Inner half of a toy puppy's left front leg; 150,000 a year. Datum: the shoulder axis, x forward, y up, z from the leg's seam toward the body.

The outer half meets it at z 0, on an outline 34 mm round at the shoulder, running down to a paw about (41, -44). Inside its edge, from 1.0 mm in, a rebate 1.7 mm deep takes this half's lip. Screws of 2.6 mm go in from this side at (52, -46) and (14, -21), meeting the outer bosses at z 2 and z 1.

A hub on the axis turns the leg: its key is 7.6 mm square, ends at z 2.5 and takes an axial 2.6 mm screw. The body's wall faces the leg at z 8.0 to 8.2. It has a slot 7.5 mm wide, 12 mm from the axis, which must limit the swing to about 36°; the leg's stop belongs at 149°.

A roller, 14 × 8 mm, turns on a 3 mm pin, 16 long, centred at (38, -52.3, 0).

A child may pull the paw sideways with 90 N.

Sideways pull is what sizes this half. 90 N at the paw, 60 mm from the axis, makes 5.4 N m, and a square key alone would take all of it in bending. So I add a ring of 14 mm radius round the shoulder, with its face at z 7.9, a few tenths from the body's wall. When the paw is pulled out with the leg standing, the ring bears there with about 5.4 / 0.014 = 390 N. With the leg swung forward, that side of the ring lies over the slot and bears on the slot's two ends, only 12 mm behind the axis: 5.4 / 0.012 = 450 N. The axial screw holds against that plus the pull, 540 N, and this joint needs testing, with the leg swung forward too.

The square socket has only 0.03 mm of clearance per side, so the leg does not rattle on its hub. A 2 mm floor lies under the screw head. A hollow peg, 7 mm across, reaches to z 10 and stops the swing in the slot.

It is moulded in ABS like any visible skin, about 2.2 mm thick. Screw wells open on the hidden inner side. The roller pin presses into a blind seat, and a window lets the roller through the sole.

The part in CadQuery (millimetres):

```python
"""Left front leg inner."""

import math
import cadquery as cq

HIP_Z = 54
STANDING = -13
SEAM = 20  # above the hip axis
SHOULDER = (63, SEAM)
LEG_X = 46  # seam of each leg, from the middle
WALL, RIB = 2.2, 1.6
DRAFT = 0.6
SKIN_DRAFT = 1.5
SHUT_DRAFT = 4  # on the edges of windows, where the halves of a mould shut on each other
REVEAL, LIP = 0.3, 1.5  # open line at each seam, and the lip behind it
CLEAR = 2.9
WELL = 5.6
TUBE = 8.6
FLOOR = 2
GAP = 0.3
ROLLER_PIN = (3, 16)


def lobe(x, y, a, b, above, below=None, turn=0, n=2, blend=6):
    """A rounded mass on a parting plane: centre, half axes and fullness n of its outline, and on each side its (height, depth of the cap, fullness of the cap).
    blend is the width of the fillet to the masses before it."""
    caps = [(top, min(cap, top - LIP), m) for top, cap, m in (above, below or above)]
    return x, y, a, b, math.cos(math.radians(turn)), math.sin(math.radians(turn)), n, blend, caps


SHOULDER_X = 38
HUB_COLLAR = 13.2
HUB_KEY = 7.6
STOP_R, STOP_D = 12, 7  # a peg on each front leg, in a slot of the body
THRUST_R = 14  # a ring on each front leg bears on the body when the paw is pulled aside
SOLE = 1.5
ROLLER_D = 14
ROLLER_W = 8
FRONT_LEG = [
    lobe(0, 0, 17, 17, (12.5, 12.5, 2), (6, 6, 3)),
    lobe(14, -19, 33, 17, (11.5, 11.5, 2), (6, 6, 2.6), turn=-50, n=2.3, blend=10),
    lobe(41, -44, 24, 17, (20, 20, 2.4), (21, 21, 2.4), n=2.4, blend=9),  # paw
    lobe(57, -42, 14, 15, (8, 8, 2.4), n=2.3, blend=3),  # middle toe
]
FRONT_SCREWS, PAW_ROLLER_X = [(52, -46, -2), (14, -21, -1)], 38
CRANK_AT = (43, 17)
CAM_BASE = 4
CAM_REACH = 11.9
LEVER_HUB = 6.8


def rounded_max(a, b, blend):
    return max(a, b) + max(1 - abs(a - b) / blend, 0) ** 3 * blend / 6


def sculpt(lobes, side, trims=()):
    """The blended lobes on one side of their parting plane, with draft: gives the distance outside them at x, y and height h.
    trims: (distance, blend) of what is shaved off."""
    rows = [(*row[:8], *row[8][side < 0]) for row in lobes]
    slope = math.tan(math.radians(SKIN_DRAFT))

    def outside(x, y, h):
        gap = None
        for cx, cy, a, b, c, s, n, blend, top, cap, m in rows:
            u = abs((x - cx) * c + (y - cy) * s) / a + 1e-9
            v = abs((y - cy) * c - (x - cx) * s) / b + 1e-9
            w = max(h - top + cap, 0) / cap + 1e-9
            r = (u**n + v**n) ** (1 / n)
            q = (r**m + w**m) ** (1 / m)
            d = (q - 1) / math.hypot((r / q) ** (m - 1) * math.hypot((u / r) ** (n - 1) / a, (v / r) ** (n - 1) / b), (w / q) ** (m - 1) / cap)
            gap = d if gap is None or d < gap - blend else gap if d > gap + blend else -rounded_max(-gap, -d, blend)
        for trim, blend in trims:
            gap = rounded_max(gap, trim(x, y, h), blend)
        return gap + slope * h

    return outside


def crossing(distance, start=0.0):
    """Walks out from inside to where the distance is nil."""
    low = start
    while distance(low + 2) < 0:
        low += 2
    high = low + 2
    for _ in range(16):
        middle = (low + high) / 2
        low, high = (middle, high) if distance(middle) < 0 else (low, middle)
    return low


def height(form, x, y, inset=0.0):
    return crossing(lambda h: form(x, y, h) + inset)


def spaced(line, count, weight, lead=0.0):
    """count + 1 places along a line of points, closer where it turns and, by lead, where it starts."""
    ways = [math.atan2(b[1] - a[1], b[0] - a[0]) for a, b in zip(line, line[1:])]
    turns = [0, *(abs((b - a + math.pi) % math.tau - math.pi) for a, b in zip(ways, ways[1:])), 0]
    for _ in range(12):
        turns = [(a + 2 * b + c) / 4 for a, b, c in zip([turns[0], *turns], turns, [*turns[1:], turns[-1]])]
    run = [0]
    for k, (a, b, turn) in enumerate(zip(line, line[1:], turns)):
        run.append(run[-1] + math.dist(a, b) * (1 + lead * 0.85**k) + weight * turn)
    places, i = [], 0
    for k in range(count + 1):
        s = run[-1] * k / count
        while i < len(run) - 2 and run[i + 1] <= s:
            i += 1
        places.append(tuple(p + (q - p) * (s - run[i]) / (run[i + 1] - run[i]) for p, q in zip(line[i], line[i + 1])))
    return places


def rim(form, centre, inset, count, h=0.0):
    """Angle and radius of points round a form's outline."""

    def radius(t, start=0.0):
        return crossing(lambda r: form(centre[0] + r * math.cos(t), centre[1] + r * math.sin(t), h) + inset, start)

    line = []
    for k in range(301):
        t = math.tau * (k / 300 - 0.25)
        r = radius(t)
        line.append((r * math.cos(t), r * math.sin(t)))
    return [(math.atan2(y, x), radius(math.atan2(y, x), math.hypot(x, y) - 4)) for x, y in spaced(line, count, 6)[:-1]]


def loop(points):
    """A smooth ring through the points. Its ends meet at a fifth of a degree, so that a loft keeps its rings in step."""
    p = [cq.Vector(*point) for point in points]
    way = (p[1] - p[-1]) * (2 / 3) - (p[2] - p[-2]) * (1 / 12)
    c, s = math.cos(math.radians(0.2)), math.sin(math.radians(0.2))
    start = cq.Vector(way.x * c - way.y * s, way.x * s + way.y * c, way.z)
    edge = cq.Edge.makeSpline([*p, p[0]], tangents=[start, way], parameters=list(range(len(p) + 1)), scale=False)
    return cq.Wire.assembleEdges([edge])


def point_ring(x, y, z):
    """A ring shrunk to a point, for the crown of a loft: the edge at the tip of a cone."""
    cone = cq.Solid.makeCone(0, 1, 1, cq.Vector(x, y, z), cq.Vector(0, 0, 1))
    edges = [edge for face in cone.Faces() for edge in face.outerWire()]
    tip = [edge for edge in edges if all(abs(v.Z - z) < 0.5 for v in edge.Vertices())]
    return cq.Wire.assembleEdges(tip[:1])


def skin(form, centre, side, inset=0.0, start=0.0, grid=(64, 24)):
    """The solid under a form, lofted through rings from its rim at height start to its crown. inset gives the room inside a wall.
    grid: points on a ring, and rings."""
    columns, top = [], height(form, *centre, inset)
    for t, r in rim(form, centre, inset, grid[0], start):

        def across(r, h):
            return form(centre[0] + r * math.cos(t), centre[1] + r * math.sin(t), h) + inset

        line, step = [(r, start)], min(1.0, r / 20)
        while line[-1][0] > 1.5 * step:
            r, h = line[-1]
            d = across(r, h)
            dr, dh = (across(r + 0.01, h) - d) * 100, (across(r, h + 0.01) - d) * 100
            size = math.hypot(dr, dh)
            r, h = r - step * dh / size, h + step * dr / size
            d = across(r, h) / size**2
            line.append((r - d * dr, h - d * dh))
        for k in range(1, len(line)):  # no undercut
            line[k] = (min(line[k][0], line[k - 1][0] - 0.02 * (line[k][1] - line[k - 1][1])), line[k][1])
        places = spaced([*line, (0, top)], grid[1], 5, 3)[:-1]
        columns.append([(centre[0] + r * math.cos(t), centre[1] + r * math.sin(t), side * h) for r, h in places])
    rings = [loop(ring) for ring in zip(*columns)]
    return cq.Solid.makeLoft([*rings, point_ring(*centre, side * top)])


def outline(form, centre, inset, z, count=96):
    return loop([(centre[0] + r * math.cos(t), centre[1] + r * math.sin(t), z) for t, r in rim(form, centre, inset, count)])


def half(form, centre, side, grid, inner, bosses):
    """A half shell with a lip. inner: the ribs and the backs of recesses that stand in its room;
    bosses: (place, z of the tip, diameter)."""
    features = [*inner, *(peg(at, tip, side * 70, d) for at, tip, d in bosses)]
    room = cq.Workplane(obj=skin(form, centre, side, WALL - 0.05, -1 - LIP, grid)).cut(merged(features))
    ring = outline(form, centre, WALL / 2 + 0.04, side * REVEAL, grid[0])
    lip = cq.Solid.extrudeLinear(ring, [], cq.Vector(0, 0, -side * (REVEAL + LIP)))
    return cq.Workplane(obj=skin(form, centre, side, 0, REVEAL, grid)).union(lip).cut(room)


def merged(features):
    """Features that overlap, joined into one tool."""
    return features[0].fuse(*features[1:])


def polar(r, angle, centre=(0, 0)):
    return centre[0] + r * math.cos(math.radians(angle)), centre[1] + r * math.sin(math.radians(angle))


def aim(a, b):
    return math.degrees(math.atan2(b[1] - a[1], b[0] - a[0]))


def rod(at, z0, z1, d):
    return cq.Solid.makeCylinder(d / 2, abs(z1 - z0), cq.Vector(*at, min(z0, z1)), cq.Vector(0, 0, 1))


def peg(at, z0, z1, d, draft=DRAFT):
    """A drafted boss or counterbore: d across at z0, growing toward z1."""
    far = d / 2 + abs(z1 - z0) * math.tan(math.radians(draft))
    return cq.Solid.makeCone(d / 2, far, abs(z1 - z0), cq.Vector(*at, z0), cq.Vector(0, 0, math.copysign(1, z1 - z0)))


def bore(at, mouth, bottom, d):
    """A deep hole that narrows from its mouth, so that its pin draws."""
    return peg(at, mouth, bottom, d, -DRAFT)


def pin_seat(at, bottom, mouth, d, grip=2.8):
    """Straight where it grips the pin, and drafted beyond."""
    neck = bottom + math.copysign(grip, mouth - bottom)
    return rod(at, bottom, neck, d).fuse(peg(at, neck, mouth, d))


def square_pocket(width, z0, z1, draft=DRAFT):
    """A drafted pocket: that size at z0, growing toward z1."""
    wide = width + 2 * abs(z1 - z0) * math.tan(math.radians(draft))
    return (
        cq.Workplane("XY", origin=(0, 0, z0))
        .rect(width, width)
        .workplane(offset=z1 - z0)
        .rect(wide, wide)
        .loft(ruled=True)
        .val()
    )


def hull(circles, z, grow=0.0):
    """The belt round circles (x, y, r), listed counterclockwise."""
    circles, edges = [(x, y, r + grow) for x, y, r in circles], []
    following = [*circles[1:], circles[0]]
    normals = [aim(a, b) - math.degrees(math.acos((a[2] - b[2]) / math.dist(a[:2], b[:2]))) for a, b in zip(circles, following)]
    for a, b, start, end in zip(circles, following, [normals[-1], *normals], normals):
        wrap = (end - start) % 360
        arc = [cq.Vector(*polar(a[2], start + wrap * k / 2, a), z) for k in range(3)]
        edges.append(cq.Edge.makeThreePointArc(*arc))
        edges.append(cq.Edge.makeLine(arc[2], cq.Vector(*polar(b[2], start + wrap, b), z)))
    return cq.Wire.assembleEdges(edges)


def turned(profile):
    """A solid of revolution about z from (radius, z) points."""
    return cq.Workplane("XZ").polyline(profile).close().revolve(360, (0, 0), (0, 1)).val()


def counterbore(at, meet, way, reach=70):
    """Clearance hole and well for a screw that travels along way and leaves its piece at meet."""
    return [rod(at, meet + way, meet - way * (FLOOR + 1), CLEAR), peg(at, meet - way * FLOOR, meet - way * reach, WELL)]


FRONT_CENTRE = (33, -40)
SHOULDER_HEIGHT = HIP_Z + polar(math.hypot(*SHOULDER), aim((0, 0), SHOULDER) + STANDING)[1]
PAW_ROLLER = (PAW_ROLLER_X, ROLLER_D / 2 - SHOULDER_HEIGHT)
FRONT_FORM = sculpt(FRONT_LEG, -1, [(lambda x, y, h: SOLE - SHOULDER_HEIGHT - y, 5)])


def roller_boss(roller, side):
    x, y = roller
    z0, z1 = side * (ROLLER_W / 2 + GAP), side * 30
    circles = [(x, y, 2.9), (x, y - 6, 2)]
    grow = abs(z1 - z0) * math.tan(math.radians(DRAFT))
    return cq.Solid.makeLoft([hull(circles, z0), hull(circles, z1, grow)], True)


def roller_window(roller, side):
    """In the half on that side; it widens toward the seam."""
    return peg(roller, side * (ROLLER_W / 2 + GAP), -side * 2, ROLLER_D + 1.2, SHUT_DRAFT)


def roller_pin_hole(form, roller, side):
    """The pin's seat, and beyond it a core that goes on to the wall."""
    x, y = roller
    end = side * (ROLLER_PIN[1] / 2 + 0.1)
    deep = min(height(form, x, y + k, WALL - 0.5) for k in (-1.2, 0))
    seat = pin_seat(roller, end, 0, ROLLER_PIN[0] - 0.03, 4)
    return seat.fuse(bore(roller, end, side * max(deep, abs(end) + 0.1), ROLLER_PIN[0] - 0.5))


def make_right_front_leg_inner():
    stop, end, face = polar(STOP_R, 180 - ARM_SWING / 2 + STANDING), SHOULDER_X - 2 - LEG_X, SHOULDER_X + 0.1 - LEG_X
    bosses = [((0, 0), -0.5, HUB_COLLAR), (stop, -0.6, STOP_D + 0.4), *((at[:2], at[2], TUBE) for at in FRONT_SCREWS)]
    shell = half(FRONT_FORM, FRONT_CENTRE, -1, (96, 28), [roller_boss(PAW_ROLLER, -1)], bosses)
    thrust_ring = turned([(THRUST_R - RIB, face), (THRUST_R, face), (THRUST_R + 0.1, -4.6), (THRUST_R - RIB - 0.1, -4.6)])
    cuts = [roller_window(PAW_ROLLER, -1), roller_pin_hole(FRONT_FORM, PAW_ROLLER, -1), bore(stop, 0, end + 1.8, STOP_D - 3.4)]
    cuts += [rod((0, 0), -4, 1, CLEAR), square_pocket(HUB_KEY + 0.06, -0.5 - FLOOR, -9, 0.5)]
    for x, y, meet in FRONT_SCREWS:
        cuts += counterbore((x, y), meet, 1)
    return shell.union(merged([thrust_ring, peg(stop, end, -2, STOP_D)])).cut(merged(cuts))


def lever_normal(reach):
    """From the cam toward the lever's face, when the cam reaches so far."""
    return aim(CRANK_AT, SHOULDER) - math.degrees(math.acos((reach + LEVER_HUB) / math.dist(CRANK_AT, SHOULDER)))


ARM_SWING = lever_normal(CAM_REACH) - lever_normal(CAM_BASE)
piece = make_right_front_leg_inner()

result = piece.mirror("XY")
```
